This is the fixed beam of a belt-driven linear module in a handling gantry. Across is y, from the middle; up is z, from the underside.

- Length between end heads: 2,002 mm.
- Guide rail on the centre, base at z = 36; its dovetail foot is 23 wide, 4 high and 20 at the neck.
- Carriage inside: 72 wide from z = 67 to 105.7, with runner blocks 48 wide below. A 48.6 neck leaves upward. Outside, it clears z = 103 beyond y = ±42, and z = 111 within.
- Belt, 50 wide: upper run at z = 95–100, return at z = 5–10.
- Steel strip, 60 wide, lies at z = 110 on two magnet strips 3.9 × 1.5.
- Heads: M6 at (±46, 8) and (±44, 94); 5 mm dowels at (±48, 38.5).
- DIN 508 M6 nuts hold it down, at z = 22.
- Grease nipples: +y side, z = 84, 70 either side of mid-length.
- Load: 1.5 kN rolling, 300 Nm pitching, 1.7 kN belt pull.
- 400 a year; dust and chips.

Apart from the ends and the grease windows, everything here runs the full length, so the frame is an extrusion in 6063-T6, 110 × 110 mm. At 400 a year the die pays.

The floor lies at z = 40, with the rail's seat milled 4 mm into it. Extruded beads are rolled down over the dovetail foot, so the rail needs no screws. The returning belt has its own closed chamber, 56 × 10 mm, which keeps chips off it.

The top opening is 50 mm wide and leaves the carriage's neck 0.7 mm on either side. Rebates 1.5 mm deep sink the magnets flush, so that the strip lies flat. The crown narrows to 78 mm, and the shoulders drop to z = 101, 2 mm under the carriage's skirts.

The lowest side slot has a 14.5 × 7 mm chamber for the nuts; two smaller slots lie above it. The M6 ports are extruded at tapping size. Only threads, dowel holes and two 10 mm grease windows are added. Left open, these windows would let chips that gather in the slot through to the rail. So I close each with a headed plug for a 10 mm hole, of nitrile rubber, which stands grease. Its shank is straight, as a tapered one would be loose at its tip, and 11 mm long under the head: that passes the 8.5 mm deep slot and fills 2.5 mm of the 3 mm wall behind it. It comes out only for greasing.

CAD program (CadQuery, mm):

```python
"""X frame."""

import cadquery as cq

TAP_DRILL = {3: 2.5, 4: 3.3, 5: 4.2, 6: 5, 8: 6.8, 10: 8.5}

RAIL_WIDTH, RAIL_FOOT, RAIL_NECK = 23, 4, 20
X_WIDTH, X_SHOULDER, X_TOP, X_CROWN = 110, 101, 110, 78
X_FRAME = 2002
X_SLOTS, X_SLOT = (22, 55, 84), (8, 3, 12, 8.5)  # heights; opening, lip, chamber, depth
X_FOOT_SLOT = (8, 4.5, 14.5, 11.5)  # the lowest takes DIN 508 M6 nuts, which slide in from the tension end
X_OPENING, X_CEILING, X_FLOOR, X_ROOM, X_THROAT = 50, 106.5, 40, 87, 74
X_PORTS = [(-46, 8), (46, 8), (-44, 94), (44, 94)]
X_DOWELS = [(-48, 38.5), (48, 38.5)]
MAGNET = (4.5, 1.5)
X_GREASE_LEVEL, X_GREASE_WINDOW = X_SLOTS[2], (10, 17)  # the nipples are reached through the +y side at mid-stroke; a rubber plug closes each window
X_CARRIAGE_BLOCKS = 70


def flipped(points):
    return [(-a, b) for a, b in reversed(points)]


def symmetric(half):
    return half + flipped(half)


def band(width, low, high):
    return symmetric([(width / 2, low), (width / 2, high)])


def t_slot(slot, face, middle):
    """Corners of a T-slot in an upright face, from below."""
    opening, lip, chamber, depth = slot
    side = [(0, opening), (lip, opening), (lip, chamber), (depth, chamber)]
    return [(face - d, middle - w / 2) for d, w in side] + [(face - d, middle + w / 2) for d, w in reversed(side)]


def rounded(points, radius):
    return cq.Sketch().polygon([*points, points[0]]).vertices().fillet(radius).reset()


# outline, one half from the bottom
edge, rebate = X_OPENING / 2, X_TOP - MAGNET[1]
slots = [corner for slot, z in zip((X_FOOT_SLOT, X_SLOT, X_SLOT), X_SLOTS) for corner in t_slot(slot, X_WIDTH / 2, z)]
outside = [(X_WIDTH / 2, 0), *slots, (X_WIDTH / 2, X_SHOULDER), (X_CROWN / 2 + 2, X_SHOULDER), (X_CROWN / 2, X_TOP)]
lip = [(edge + MAGNET[0], X_TOP), (edge + MAGNET[0], rebate), (edge, rebate), (edge, X_CEILING)]
rail_groove = [(RAIL_NECK / 2, X_FLOOR), (RAIL_WIDTH / 2, X_FLOOR - RAIL_FOOT)]  # the bead is rolled down over the rail's foot
room = [(X_THROAT / 2, X_CEILING), (X_THROAT / 2, 92), (X_ROOM / 2, 85.5), (X_ROOM / 2, X_FLOOR), *rail_groove]

# chambers
belt_return, under_rail = band(56, 3, 13), band(34, 16.5, 31.5)
side = [(20.5, 16.5), (40.5, 16.5), (40.5, 35), (20.5, 35)]
corner = [(31.5, 3.5), (40, 3.5), (40, 13), (31.5, 13)]
voids = [belt_return, under_rail, side, flipped(side), corner, flipped(corner)]

# the extruded profile, with its chambers and screw ports
frame = (
    cq.Workplane("YZ")
    .placeSketch(rounded(symmetric(outside + lip + room), 0.5))
    .extrude(X_FRAME)
    .cut(cq.Workplane("YZ").placeSketch(*[rounded(void, 1.2) for void in voids]).extrude(X_FRAME))
    .cut(cq.Workplane("YZ").pushPoints(X_PORTS).circle(TAP_DRILL[6] / 2).extrude(X_FRAME))
)

# M6 threads in the ports and reamed dowel holes, at the drive end and the tension end
for end, inward in ((0, 1), (X_FRAME, -1)):
    face = cq.Workplane("YZ", origin=(end, 0, 0))
    frame = frame.cut(face.pushPoints(X_PORTS).circle(6 / 2).extrude(inward * 20))
    frame = frame.cut(face.pushPoints(X_DOWELS).circle(5 / 2).extrude(inward * 9))

# grease windows
window_d, window_depth = X_GREASE_WINDOW
frame = frame.cut(
    cq.Workplane("XZ", origin=(X_FRAME / 2, X_WIDTH / 2, X_GREASE_LEVEL))
    .pushPoints([(-X_CARRIAGE_BLOCKS, 0), (X_CARRIAGE_BLOCKS, 0)])
    .circle(window_d / 2)
    .extrude(window_depth)
)

result = frame
```
